Right half of a toy robot's torso, which also houses its gearing. Datum: wheel axle at the seam; x outward, (y rearward, z up), mm.
- Left half: profile (-13,54.5) (25,52.2) (43,9.5) (43,-4) (33.5,-15.5) (13,-15.5) (-8.5,-11) (-13,9); 2.4 sockets at (32.2,28.5) (3,-10.8); pilots for 2.2×6.5 screws at (-9.2,24) (22.5,48.5) (39.2,2.5).
- Turning 6 mm sleeves at (0,0) (20.1,2.1), from x 13.6 outward.
- Motor, 24.4 across, at (11.9,32.8), back at x 11.9; it mustn't slide back.
- Arm peg, 4.4, split at its tip, at (-3,49), with a key that reaches 5.4 rearward, 3 wide, in to x 14.6: swings 20° down, 35° up; stops take 0.43 N m. Arm starts at x 17.2.
- Neck pin, 4.6, at (7.3,64.7), tongue to x 3: friction-held, 30 N down.
- Cover pins, 4.4, at x 9.8: (-13,38.4) (-10.5,-2) (31.8,36).
- Front cross pin, 4.4, at (-17.7,10.8).
- Tail root, 8×8.4, at (33.4,-6.6), 41° down.
- Lead grommet, 6.9×3.3, squeezed into 6.4×2.8, astride the seam at (28.9,43).
- 4.4 mm building sockets outside.
- 200,000 yearly.

Nearly everything here meets at the seam or enters from the flank, so the half is one ABS moulding parted on the seam, with 1.2 mm walls. Only the cover pins' sockets lie across the pull; a slide at the front and one at the back form them.

The screws are 6.5 mm long and the half is 17 mm deep, so their heads sit in 4.6 mm wells that end 1.2 mm from the seam. Two 2.3 mm dowels only locate.

The sleeves run in 6.2 mm bores, 3.2 mm long. A ring ends 0.3 mm behind the motor and keeps it forward.

The arm's socket is 8.2 mm deep, with a straight land at each end and draft between: the outer land carries the peg's root, the inner one its tip. A fan-shaped recess round it gives the two stops. The neck pin sits 0.08 mm tight in a hexagonal hole, whose flats give the friction, and two ribs inside the torso carry that ear.

The model, in CadQuery:

```python
"""Right case: drawn with x outward, then mirrored, so that the finished half lies at negative x."""

import math
import cadquery as cq

WALL = 1.2
DRAFT = 1.0
CORE_DRAFT = 0.6  # posts, ribs and bores
SHUT_OFF = 3  # the lean of a window's edges, along which the mould's halves shut on each other
BLEND, ROOT_BLEND = 0.6, 0.3  # inside corners between walls, and at the roots of ribs and bosses
LEAD_IN = 0.3
CRUSH = 0.08  # the neck pin is this much larger than its hexagon
LAND, PEG_LAND, TIP_DRAFT = 2.9, 1.8, 1.5  # sockets and pegs are straight so far and drafted beyond, so that a peg grips only at its root
PIP_END = 1.0
PIP_BEHIND = 0.45
SOCKET = 4.4  # round, or across the flats of a hexagon
SOCKET_BOSS = 7.0
DOWEL, DOWEL_LENGTH, DOWEL_POST = 2.4, 3.5, 4.4  # small pegs that locate the torso halves
SCREW_CLEAR = 2.4
SCREW_WELL = 4.6
SLIP = 0.1  # play of a pin that only locates, and of the tail in its socket
CASE_HALF = 17
FRONT_Y = -13
TOP_FRONT, TOP_REAR, BACK_KNEE = (FRONT_Y, 54.5), (25, 52.2), (43, 9.5)
FRONT_KNEE, FRONT_FOOT = (FRONT_Y, 9), (-8.5, -11)
CASE_UNDER = [(13, -15.5, 6), (33.5, -15.5, 3), (43, -4, 3)]
HEX_SOCKETS = [(-1, 39.8), (0.5, 30.4), (2, 21), (-9.4, 49.4), (10.4, 44.4), (16, 48.4)]
TWIN_SOCKETS, CORNER_SOCKET = [(19.2, 22.2), (26.7, 24)], (36.4, 14)
CASE_SOCKET_DEPTH = 3.6
CASE_DOWELS, CASE_SCREWS = [(32.2, 28.5), (3, -10.8)], [(-9.2, 24), (22.5, 48.5), (39.2, 2.5)]
LUG_AT, LUG_R, LUG_IN, LUG_OUT, LUG_ROOT = (-17.7, 10.8), 4.6, 3.7, 6.7, (7.8, 17)
NECK_AT, FORK_HALF, FORK_LONG, FORK_TOP, FORK_FLOOR, FORK_GAP, FORK_BLEND = (7.3, 64.7), 5.8, 10.6, 4.6, 58, 3.2, 1.0
NECK_PIN, FORK_RIB_Z = 4.6, 46  # the pins are tight in the fork's hexagons; two ribs carry the fork
COVER_PIN_X, CHEST_PIN_Z, BUMPER_PIN_Z, BACK_PIN_Z = 9.8, 38.4, -2, 36
PIN_IN_CASE = 4.0
LEAD_Z = 43
GROMMET = (6.4, 2.8)
MODULE = 0.5
OUTPUT_MODULE = 0.6
PINION_Z = 8
WHEEL_Z = 32
SMALL_Z = 10
OUTPUT_Z = 38
END_FLOAT = 0.2
TRAIN_ANGLES = (6, 145, 145, 50, 57)  # from the axle to each next shaft
TEAL_MODULE = 1.125
TEAL_Z = 18
JOURNAL, JOURNAL_LONG, JOURNAL_PLAY = 6, 3.2, 0.2
PLATE_X = 0.4
MOTOR_BODY = 12.3
WHEEL_R = 45
LEAN = 7.5  # at rest, with the roller on the floor
ROLLER_R = 6.5
ROLLER_Y = 61.5
TAIL_ROOT = (33.4, -6.6)
TAIL_ROOT_HALF = 4
TAIL_LEGS = (-5.6, 4.4)
TAIL_CATCH = -3.2
TAIL_R = 4.2
SHOULDER_AT = (-3, 49)
ARM_RANGE = (-20, 35)
KEY, KEY_REACH, KEY_DEEP = 3, 5.4, 2.6  # the shoulder's stop
SHOULDER_BORE = 8.2


def tan(degrees):
    return math.tan(math.radians(degrees))


def polar(r, degrees, about=(0, 0)):
    return about[0] + r * math.cos(math.radians(degrees)), about[1] + r * math.sin(math.radians(degrees))


def heading(a, b):
    """The angle of the way from one place to another."""
    return math.degrees(math.atan2(b[1] - a[1], b[0] - a[0]))


def on_line(a, b, z):
    """The y at height z of the line through two (y, z) places."""
    return a[0] + (b[0] - a[0]) * (z - a[1]) / (b[1] - a[1])


MESHES = [(TEAL_Z, TEAL_Z, TEAL_MODULE), (OUTPUT_Z, SMALL_Z, OUTPUT_MODULE), (WHEEL_Z, SMALL_Z, MODULE), (WHEEL_Z, SMALL_Z, MODULE), (WHEEL_Z, PINION_Z, MODULE)]
SHAFTS = [(0, 0)]  # axle, output shaft, third, second and first gear, motor
for (driven, driver, module), angle in zip(MESHES, TRAIN_ANGLES):
    SHAFTS.append(polar(module * (driven + driver) / 2, angle, SHAFTS[-1]))
MOTOR_AT = SHAFTS[5]
CASE_IN = CASE_HALF - WALL
CASE_OUTLINE = [(*FRONT_FOOT, 3), *CASE_UNDER, (*BACK_KNEE, 4), (*TOP_REAR, 2), (*TOP_FRONT, 4), (*FRONT_KNEE, 6)]
BACK_RAKE = math.degrees(math.atan2(BACK_KNEE[0] - TOP_REAR[0], TOP_REAR[1] - BACK_KNEE[1]))
PIN_PAD = PIN_IN_CASE - PIP_END - PIP_BEHIND
ROLLER_AT = ROLLER_Y, (ROLLER_R - WHEEL_R) / math.cos(math.radians(LEAN)) + ROLLER_Y * tan(LEAN)
TAIL_ANGLE = heading(TAIL_ROOT, ROLLER_AT)
COVER_PINS = [(FRONT_Y, CHEST_PIN_Z, -1), (on_line(FRONT_KNEE, FRONT_FOOT, BUMPER_PIN_Z), BUMPER_PIN_Z, -1), (on_line(TOP_REAR, BACK_KNEE, BACK_PIN_Z), BACK_PIN_Z, 1)]


def side(x, y=0, z=0, way=1, turn=0):
    """A plane across x; looking to +x, its sketch is (y, z)."""
    return cq.Plane((x, y, z), (0, *polar(1, turn)), (way, 0, 0))


def facing(y, x=0, z=0, way=-1):
    """A plane across y, whose sketch is (x, z) but for the sign of x."""
    return cq.Plane((x, y, z), (-way, 0, 0), (0, way, 0))


def outline(work, corners, inset=0):
    """Draws a convex polygon, given anticlockwise and moved in by the inset; a third number rounds that corner."""
    path = []
    for before, at, after in zip(corners[-1:] + corners[:-1], corners, corners[1:] + corners[:1]):
        way = heading(before, at)
        turn = (heading(at, after) - way) % 360
        inward = way + turn / 2 + 90
        secant = 1 / math.cos(math.radians(turn / 2))
        r = at[2] - inset if len(at) > 2 and at[2] else 0
        tip = polar(inset * secant, inward, at)
        reach = r * tan(turn / 2)
        path.append((r, polar(-reach, way, tip), polar(r * (secant - 1), inward, tip), polar(reach, way + turn, tip)))
    work = work.moveTo(*path[-1][3])
    for r, start, middle, end in path:
        work = work.lineTo(*start)
        if r:
            work = work.threePointArc(middle, end)
    return work.close()


def oblong(wide, high, radius=0, at=(0, 0)):
    return [(at[0] + i * wide / 2, at[1] + j * high / 2, radius) for i, j in ((-1, -1), (1, -1), (1, 1), (-1, 1))]


def over_corners(flats):
    """The diameter over the corners of a hexagon."""
    return 2 * flats / math.sqrt(3)


def hull(work, circles):
    """Draws the outline round circles (x, y, r), which are given anticlockwise."""
    normals = [heading(a, b) - math.degrees(math.acos((a[2] - b[2]) / math.dist(a[:2], b[:2]))) for a, b in zip(circles, circles[1:] + circles[:1])]
    work = work.moveTo(*polar(circles[0][2], normals[-1], circles[0]))
    for k, c in enumerate(circles):
        after, start, end = circles[(k + 1) % len(circles)], normals[k - 1], normals[k]
        work = work.threePointArc(polar(c[2], start + (end - start) % 360 / 2, c), polar(c[2], end, c))
        work = work.lineTo(*polar(after[2], end, after))
    return work.close()


def prism(corners, plane, length, draft=0, radius=0, inset=0):
    """Extrudes an outline from a plane across x, narrowing by the draft; a negative length goes behind the plane, and a radius rounds the far end."""
    body = outline(cq.Workplane(plane), corners, inset)
    if draft:
        body = outline(body.workplane(offset=length), corners, inset + abs(length) * tan(draft)).loft(ruled=True)
    else:
        body = body.extrude(length)
    if radius:
        body = body.faces(">X" if length > 0 else "<X").edges().fillet(radius)
    return body


def turned(profile, plane):
    """Revolves (r, z) corners about the plane's normal."""
    body = cq.Workplane("XZ").polyline(profile).close().revolve(360, (0, 0, 0), (0, 1, 0))
    return cq.Workplane(obj=body.val().moved(cq.Location(plane)))


def post(plane, tip, length):
    """A drafted round post that stands on the plane; tip is its diameter at the free end."""
    return turned([(0, 0), (tip / 2 + length * tan(CORE_DRAFT), 0), (tip / 2, length), (0, length)], plane)


def flank(d, length, land, draft=TIP_DRAFT):
    """The (r, z) corners along a peg or socket."""
    return [(d / 2, land), (d / 2 - (length - land) * tan(draft), length)] if length > land else [(d / 2, length)]


def peg(plane, d, length, land=PEG_LAND):
    """A round peg with a lead-in."""
    shank = flank(d, length - LEAD_IN, land)
    return turned([(0, 0), (d / 2, 0), *shank, (shank[-1][0] - LEAD_IN, length), (0, length)], plane)


def bore(plane, d, depth, lead=LEAD_IN, proud=0.0, land=LAND):
    """A round socket behind the plane, with a lead-in; proud clears what stands before it."""
    mouth = [(0, proud), (d / 2 + lead, proud)] if proud else [(0, 0)]
    return turned([*mouth, (d / 2 + lead, 0), (d / 2, -lead), *[(r, -z) for r, z in flank(d, depth, land)], (0, -depth)], plane)


def hex_bore(plane, flats, depth):
    """A hexagonal socket behind the plane, with a lead-in."""
    return (
        cq.Workplane(plane)
        .polygon(6, over_corners(flats + 2 * LEAD_IN))
        .workplane(offset=-LEAD_IN)
        .polygon(6, over_corners(flats))
        .workplane(offset=LEAD_IN - LAND)
        .polygon(6, over_corners(flats))
        .workplane(offset=LAND - depth)
        .polygon(6, over_corners(flats - 2 * (depth - LAND) * tan(CORE_DRAFT)))
        .loft(ruled=True)
    )


def blend(room, edges, radius=ROOT_BLEND):
    """Rounds the corners among the edges, on a room that is open at x = 0: they are the moulding's inside corners."""
    body = room.val()
    corners = []
    for edge in edges.vals():
        at = edge.positionAt(0.5)
        if at.x <= radius + 0.2:
            continue
        faces = edge.ancestors(body, "Face").Faces()
        a, b = faces[0].normalAt(at), faces[-1].normalAt(at)
        if a.cross(b).Length > 0.3 and not body.isInside(at + (a - b) * 0.01):
            corners.append(edge)
    return room.newObject(corners).fillet(radius)


def stand(room, tool):
    """Cuts from the room what stands in it, and rounds its roots."""
    room = room.cut(tool)
    edges = room.edges().filter(lambda e: cq.Vertex.makeVertex(*e.positionAt(0.5).toTuple()).distance(tool.val()) < 0.01)
    return blend(room, edges)


def neck_fork():
    """Half of the fork that carries the neck."""
    y, z = NECK_AT
    ends = [y - FORK_LONG / 2, y + FORK_LONG / 2]
    fork = prism([(ends[0], TOP_REAR[1] - 3), (ends[1], TOP_REAR[1] - 3), (ends[1], z + FORK_TOP, 4.4), (ends[0], z + FORK_TOP, 4.4)], side(0), FORK_HALF, DRAFT, 1.2)
    fork = fork.cut(prism(oblong(2 * FORK_LONG, 20, at=(y, FORK_FLOOR + 10)), side(0), FORK_GAP, radius=BLEND))
    fork = fork.cut(cq.Workplane(side(0, *NECK_AT, turn=30)).polygon(6, over_corners(NECK_PIN - CRUSH)).extrude(FORK_HALF))
    lead = LEAD_IN + 0.1
    return fork.cut(
        cq.Workplane(side(FORK_GAP, *NECK_AT, turn=30))
        .polygon(6, over_corners(NECK_PIN + 2 * LEAD_IN))
        .workplane(offset=lead)
        .polygon(6, over_corners(NECK_PIN + 2 * LEAD_IN - 2 * lead))
        .loft(ruled=True)
    )


def front_lug():
    circles = [(*LUG_AT, LUG_R), (FRONT_Y + 2, LUG_ROOT[0] + 1, 1), (FRONT_Y + 2, LUG_ROOT[1] - 1, 1)]
    lug = hull(cq.Workplane(side(LUG_IN)), circles).extrude(LUG_OUT - LUG_IN).faces(">X").edges().chamfer(0.5)
    return lug.cut(bore(side(LUG_OUT, *LUG_AT), SOCKET, LUG_OUT))


def tail_gate():
    """The socket into which the tail plugs."""
    deep = TAIL_ROOT_HALF + SLIP
    return prism(oblong(14, 2 * TAIL_R + SLIP / 2, at=(TAIL_CATCH + 6, 0)), side(deep, *TAIL_ROOT, turn=TAIL_ANGLE), -deep, -SHUT_OFF)


def lead_gate():
    """The notch in each half's rim that takes the grommet."""
    deep = GROMMET[0] / 2
    return prism(oblong(2 * WALL, GROMMET[1] + deep * tan(SHUT_OFF), at=(-WALL / 2, 0)), side(0, on_line(TOP_REAR, BACK_KNEE, LEAD_Z), LEAD_Z, turn=BACK_RAKE), deep, SHUT_OFF)


def shoulder_stop():
    """The fan-shaped recess in which the upper arm's key swings."""
    low, high = ARM_RANGE
    deep = KEY_DEEP + END_FLOAT
    half = [(0, KEY / 2), (KEY_REACH + 1, KEY / 2 - (KEY_REACH + 1) * tan(DRAFT))]
    fan = cq.Workplane(side(CASE_HALF, *SHOULDER_AT))
    for k in range(4):
        plane = side(CASE_HALF, *SHOULDER_AT, turn=-low - k * (high - low) / 3)
        key = cq.Workplane(plane).polyline([(x, -y) for x, y in half] + half[::-1]).close().extrude(-deep)
        fan = fan.union(key) if k else key
    return fan.intersect(cq.Workplane(side(CASE_HALF, *SHOULDER_AT)).circle(KEY_REACH + 0.45).extrude(-deep))


def case_room(dowel_post, screw_post):
    """The inside of a torso half, round all that stands in it."""
    room = prism(CASE_OUTLINE, side(0), CASE_IN, DRAFT, inset=WALL)
    for places, d in ((CASE_DOWELS, dowel_post), (CASE_SCREWS, screw_post)):
        for at in places:
            room = room.cut(post(side(CASE_IN, *at, way=-1), d, CASE_IN))
    room = blend(room, room.edges("not >X"), BLEND + 0.2)
    room = room.faces(">X").edges().fillet(BLEND)
    room = room.union(prism(oblong(FORK_LONG - 2 * WALL, 10, BLEND + 0.2, (NECK_AT[0], FORK_FLOOR - WALL - 5)), side(0), FORK_HALF - WALL, DRAFT, BLEND))
    # A housing round the tail, two ribs under the fork, pads behind the cover pins, and the bearings
    room = stand(room, prism(oblong(12, 2 * (TAIL_R + WALL), at=(TAIL_CATCH + 6, 0)), side(0, *TAIL_ROOT, turn=TAIL_ANGLE), CASE_IN, -CORE_DRAFT))
    for way in (-1, 1):
        y = NECK_AT[0] + way * (FORK_LONG - WALL) / 2
        top = on_line(TOP_FRONT[::-1], TOP_REAR[::-1], y)
        room = stand(room, prism(oblong(WALL - 0.2, top - FORK_RIB_Z, at=(y, (top + FORK_RIB_Z) / 2)), side(0), CASE_IN, -CORE_DRAFT))
    for y, z, way in COVER_PINS:
        room = stand(room, prism(oblong(2 * PIN_PAD + 0.1, SOCKET_BOSS, 0.6), side(CASE_IN, y, z), COVER_PIN_X - SOCKET_BOSS / 2 - CASE_IN, CORE_DRAFT, ROOT_BLEND))
    for at in SHAFTS[:2]:
        room = stand(room, post(side(CASE_IN, *at, way=-1), JOURNAL + JOURNAL_PLAY + 2 * WALL, CASE_IN - (CASE_HALF - JOURNAL_LONG)))
    # Low bosses behind the sockets and the shoulder
    high = CASE_SOCKET_DEPTH - 0.2
    a, b = TWIN_SOCKETS
    apart, tip = math.dist(a, b), SOCKET_BOSS - 2 * high * tan(CORE_DRAFT)
    room = stand(
        room,
        cq.Workplane(side(CASE_IN, (a[0] + b[0]) / 2, (a[1] + b[1]) / 2, turn=heading(a, b)))
        .slot2D(apart + SOCKET_BOSS, SOCKET_BOSS)
        .workplane(offset=-high)
        .slot2D(apart + tip, tip)
        .loft(ruled=True),
    )
    for at in (*HEX_SOCKETS, CORNER_SOCKET):
        room = room.cut(post(side(CASE_IN, *at, way=-1), SOCKET_BOSS, high))
    room = room.cut(post(side(CASE_IN, *SHOULDER_AT, way=-1), SOCKET_BOSS, SHOULDER_BORE - WALL))
    return room.cut(prism(oblong(KEY_REACH + 1.6, 12, 1, ((KEY_REACH + 1.6) / 2, 0.6)), side(CASE_IN, *SHOULDER_AT), -KEY_DEEP, CORE_DRAFT))


def case_half():
    """What both torso halves share, drawn as the left one before it is hollowed."""
    case = prism(CASE_OUTLINE, side(0), CASE_HALF, DRAFT, 0.7).union(neck_fork())
    fork_foot = cq.selectors.BoxSelector((0.1, NECK_AT[0] - FORK_LONG, TOP_REAR[1]), (FORK_HALF + 0.1, NECK_AT[0] + FORK_LONG, TOP_FRONT[1]))
    case = case.edges(fork_foot).fillet(FORK_BLEND)
    case = case.union(front_lug())
    for at in HEX_SOCKETS:
        case = case.cut(hex_bore(side(CASE_HALF, *at, turn=30), SOCKET, CASE_SOCKET_DEPTH))
    for at in (*TWIN_SOCKETS, CORNER_SOCKET):
        case = case.cut(bore(side(CASE_HALF, *at), SOCKET, CASE_SOCKET_DEPTH))
    case = case.cut(shoulder_stop())
    # The shoulder's socket is drafted between two lands: the outer bears the peg's root, and the inner grips its legs
    inner, outer = SOCKET / 2, SOCKET / 2 + (SHOULDER_BORE - 2 * LAND) * tan(CORE_DRAFT)
    case = case.cut(turned([(0, 0), (outer + LEAD_IN, 0), (outer, -LEAD_IN), (outer, -LAND), (inner, LAND - SHOULDER_BORE), (inner, -SHOULDER_BORE), (0, -SHOULDER_BORE)], side(CASE_HALF, *SHOULDER_AT)))
    for at in SHAFTS[:2]:
        case = case.cut(bore(side(CASE_HALF, *at), JOURNAL + JOURNAL_PLAY, JOURNAL_LONG, land=JOURNAL_LONG))
    case = case.cut(tail_gate())
    case = case.cut(prism(oblong(TAIL_LEGS[1] - TAIL_CATCH - WALL, 2 * TAIL_R, BLEND + 0.3, ((TAIL_LEGS[1] + TAIL_CATCH + WALL) / 2, 0)), side(0, *TAIL_ROOT, turn=TAIL_ANGLE), CASE_IN, CORE_DRAFT, BLEND))
    case = case.cut(lead_gate())
    for y, z, way in COVER_PINS:
        case = case.cut(bore(facing(y, COVER_PIN_X, z, way), SOCKET, PIN_PAD + 0.2, proud=1.5))
    return case


case = case_half()
for at in CASE_DOWELS:
    case = case.union(peg(side(0, *at, way=-1), DOWEL - SLIP, DOWEL_LENGTH))  # these only locate the halves
for at in CASE_SCREWS:
    case = case.cut(post(side(CASE_HALF, *at, way=-1), SCREW_WELL, CASE_HALF - WALL))
    case = case.cut(bore(side(WALL, *at), SCREW_CLEAR, WALL, 0.1))
case = case.cut(case_room(DOWEL_POST - 0.7, SCREW_WELL + 2))
high = CASE_IN + PLATE_X - MOTOR_BODY - 0.3  # a ring behind the motor keeps it from sliding back
case = case.union(turned([(3.7, 0), (5.1, 0), (5, high), (3.8, high)], side(CASE_IN, *MOTOR_AT, way=-1)))

result = case.mirror("YZ")
```
